- Closes the foot of a cabinet's hollow left front post and ties that corner to the stand. It comes off for service, so that a counterweight of 50 × 40 mm section can slide out downwards.
- Datum: x leftwards from the cabinet's middle; heights from the shell's underside, which rests on the stand.
- Post: x 600 to 677, 58 mm from front to rear, leaning back 7°. It ends 2 mm up. Its rear face has two M5 threads at x 630, 22 and 40 mm up the slope, counted from a line square across from the front's foot (15 and 33 mm up the rear face from the underside's level).
- Stand: side face at x 600, with two M6 threads 25 mm behind the front's foot, 22 and 50 mm down.
- Room: a fairing starts 51 mm up the post's front.
- Load: for a lean of 1°, 2970 N × sin 1° = 52 N sideways, all on this corner.
- Wiped with ethanol and bleach; 2,000 left-hand pieces a year.

One folded piece can both close the post and tie the corner, and it leaves the shaft open once four fasteners are out. It is 1.5 mm 304, laser cut, folded and brushed.

A floor with two upright walls wraps the post's foot. The walls follow its 7° lean, so they stand at 83° and 97° to the floor. The rear wall lies on the post and takes both M5 screws, which keeps the front free of heads. The front wall has 0.5 mm of play to slide up over the post, and ends 50 mm up, 1 mm short of the fairing.

A tab 32 mm wide turns down against the stand for the M6 bolts. If the shell pushes sideways, the tab bends at the upper bolt, 22 mm below the floor: 52 × 22 / ((32 − 6.6) × 1.5² / 6) = 120 MPa, below the yield strength of 304, about 205 MPa.

The floor's main width starts at x 603, which leaves 3 mm for the tab's bend.

The model, in CadQuery:

```python
"""Left post cap. Screwed over the post's foot once the cabinet is on its stand, and bolted to that. The counterweight comes out here.

Here x runs rightwards from the cabinet's middle, so the finished piece lies at negative x.
y runs rearwards and is 0 at the cabinet's back; z is the height from the shell's underside.
"""

from math import cos, radians, sin
import cadquery as cq

T = 1.5
M5 = 5.5
M6 = 6.6
HALF = 600
DEPTH = 775
TIE_BOLTS = (-22, -50)
CAP_Y = -750
SLOPE = 7
SIN, COS = sin(radians(SLOPE)), cos(radians(SLOPE))
POST_X = 677
POST_DEEP = 58
CAP_V = 50
CAP_SCREW_VS = 22, 40
ROPE_X = 630


def yz(v, w):
    """A place on the sloping front, as y and z of the shell."""
    return -DEPTH + v * SIN - w * COS, v * COS + w * SIN


def at_height(z, w):
    """The place at height z that stands w before the sloping front."""
    return -DEPTH + (z * SIN - w) / COS, z


def block(front, back, bottom, top, r):
    """A block along the slope, with its two lower edges rounded."""
    return (
        cq.Workplane("YZ")
        .workplane(offset=HALF + 2 * T)
        .polyline([yz(top, front), at_height(bottom, front), at_height(bottom, back), yz(top, back)])
        .close()
        .extrude(POST_X - HALF - 2 * T)
        .edges("|X and <Z")
        .fillet(r)
    )


# The channel around the post
cap = block(T + 0.5, -POST_DEEP - T, -1, CAP_V, 2 * T).cut(
    block(0.5, -POST_DEEP, T - 1, CAP_V + 1, T)
)

# The tab that is bolted to the stand
tab = (
    cq.Workplane("XZ", origin=(0, CAP_Y, 0))
    .polyline(
        [
            (HALF + 10, T - 1),
            (HALF, T - 1),
            (HALF, TIE_BOLTS[1] - 13),
            (HALF + T, TIE_BOLTS[1] - 13),
            (HALF + T, -1),
            (HALF + 10, -1),
        ]
    )
    .close()
    .extrude(16, both=True)
    .edges(cq.selectors.NearestToPointSelector((HALF + T, CAP_Y, -1)))
    .fillet(T)
    .edges(cq.selectors.NearestToPointSelector((HALF, CAP_Y, T - 1)))
    .fillet(2 * T)
)

tie_holes = (
    cq.Workplane("YZ")
    .workplane(offset=HALF)
    .pushPoints([(CAP_Y, z) for z in TIE_BOLTS])
    .circle(M6 / 2)
    .extrude(T)
)

screw_holes = (
    cq.Workplane(cq.Plane(origin=(0, *yz(0, -POST_DEEP)), xDir=(1, 0, 0), normal=(0, -COS, SIN)))
    .pushPoints([(ROPE_X, v) for v in CAP_SCREW_VS])
    .circle(M5 / 2)
    .extrude(-T)
)

cap = cap.union(tab).cut(tie_holes).cut(screw_holes)

# The left-hand piece is the mirror image
result = cap.mirror("YZ")
```
